We need the lower side member of an underwater vehicle's frame, which is also the skid it stands on. Two per vehicle, 24 a year.

Measure from the centre of the front post, going aft. Three 80 mm square posts of 6061 aluminium stand on the member at 0, 1,440 and 2,600 mm, their centres 20 mm inboard of its own. Six 80 mm square floor beams butt against its inner side at 0, 520, 940, 1,340, 2,020 and 2,600. Their tops and the member's top lie 120 mm above the ground. A 6 mm plate is welded over each end of the member, with a 16 mm hole centred 20 mm above the ground. Outside it carries 20 mm thick plastic fenders, held by M10 × 30 countersunk screws at 100, 580, 1,060, 1,540, 2,020 and 2,500, all 70 mm above the ground.

On an uneven deck it may bear only under the end posts while the middle one brings down 13 kN. It works in seawater to 2,500 m, so it must flood on the way down, and it must drain on deck.

The member has to be a beam, a skid and a screw base at once. A 120 × 120 × 10 box of 6061-T6 does all three, sawn to 2,680 mm so that it ends flush with the outer posts.

With 13 kN at 1,440 mm of a 2,600 mm span the moment is 8.4 kN m. With its rounded corners the box has a section modulus of 144,000 mm³, so the stress is 58 MPa, which leaves room for the softened metal beside the welds.

The 10 mm wall is there for the fenders. An M10 × 30 screw through 20 mm of plastic has 10 mm left, and the wall gives it thread over all of that. Six holes are tapped straight into the outer side, 10 mm above mid-height, so no nuts are needed inside a closed section.

Two 16 mm holes in the underside, 70 mm from the ends, let the box flood on the way down and drain while the vehicle hangs. The air that stays above them is squeezed to about 1/250 of its volume at 2,500 m. On deck the skid stands on these holes, so there the box drains through those in its end plates, whose lower edges lie 2 mm above its inner floor.

The model, in build123d:

```python
"""Bottom rail, about its own centre, which lies 1,300 mm aft of the front post's centre and 60 mm above the ground.

x runs along the rail, z is up and -y is its outer side. BOW_Y and STERN_Y place the end posts from the vehicle's own origin.
"""

import math
from build123d import *

def pair(x, y=0):
    return [(-x, y), (x, y)]


def spread(pattern, *sites):
    """A hole pattern repeated at each site (x, y) or (x, y, angle)."""
    points = []
    for x, y, *angle in sites:
        t = math.radians(sum(angle))
        points += [(x + u * math.cos(t) - v * math.sin(t), y + u * math.sin(t) + v * math.cos(t)) for u, v in pattern]
    return points


CENTRE = [(0, 0)]
BOW_Y = -1240
STERN_Y = 1360
POST = 80
RAIL = 120
TAPPED_WALL = 10
FRAME_LONG = STERN_Y - BOW_Y + POST
DRAIN_D, DRAIN_INSET = 16, 70  # hollow sections flood and drain through these holes
LOW_FENDER_Z = 70
FENDER_HOLES = [(x, 0) for x in range(-1200, 1201, 480)]
AHEAD, ACROSS = Plane.YZ, Plane.XZ  # sketch planes that face +x and -y


def disc(d, z0, z1, at=CENTRE, on=Plane.XY, mode=Mode.ADD):
    """Round bosses from z0 to z1 along the normal of a plane."""
    with BuildSketch(on.offset(z0)) as circles:
        with Locations(*at):
            Circle(d / 2)
    extrude(circles.sketch, z1 - z0, dir=on.z_dir, mode=mode)


def holes(d, z0, z1, at=CENTRE, on=Plane.XY):
    disc(d, z0, z1, at, on, Mode.SUBTRACT)


def pad(wide, high, z0, z1, radius=0, at=CENTRE, on=Plane.XY, mode=Mode.ADD):
    """Rectangular pads, with rounded corners if a radius is given."""
    with BuildSketch(on.offset(z0)) as shape:
        with Locations(*at):
            RectangleRounded(wide, high, radius) if radius else Rectangle(wide, high)
    extrude(shape.sketch, z1 - z0, dir=on.z_dir, mode=mode)


def pocket(wide, high, z0, z1, radius=0, at=CENTRE, on=Plane.XY):
    pad(wide, high, z0, z1, radius, at, on, Mode.SUBTRACT)


def box_section(wide, high, wall, long):
    """Hollow section along x, centred on the origin."""
    pad(wide, high, -long / 2, long / 2, wall, on=AHEAD)
    pocket(wide - 2 * wall, high - 2 * wall, -long / 2, long / 2, on=AHEAD)


def member(wide, high, wall, long):
    """A frame member with two holes through which it floods and drains."""
    box_section(wide, high, wall, long)
    holes(DRAIN_D, -high / 2, wall - high / 2, pair(long / 2 - DRAIN_INSET))


with BuildPart() as rail:
    member(RAIL, RAIL, TAPPED_WALL, FRAME_LONG)
    holes(10, RAIL / 2 - TAPPED_WALL, RAIL / 2, spread(FENDER_HOLES, (0, LOW_FENDER_Z - RAIL / 2)), ACROSS)

result = rail.part
```
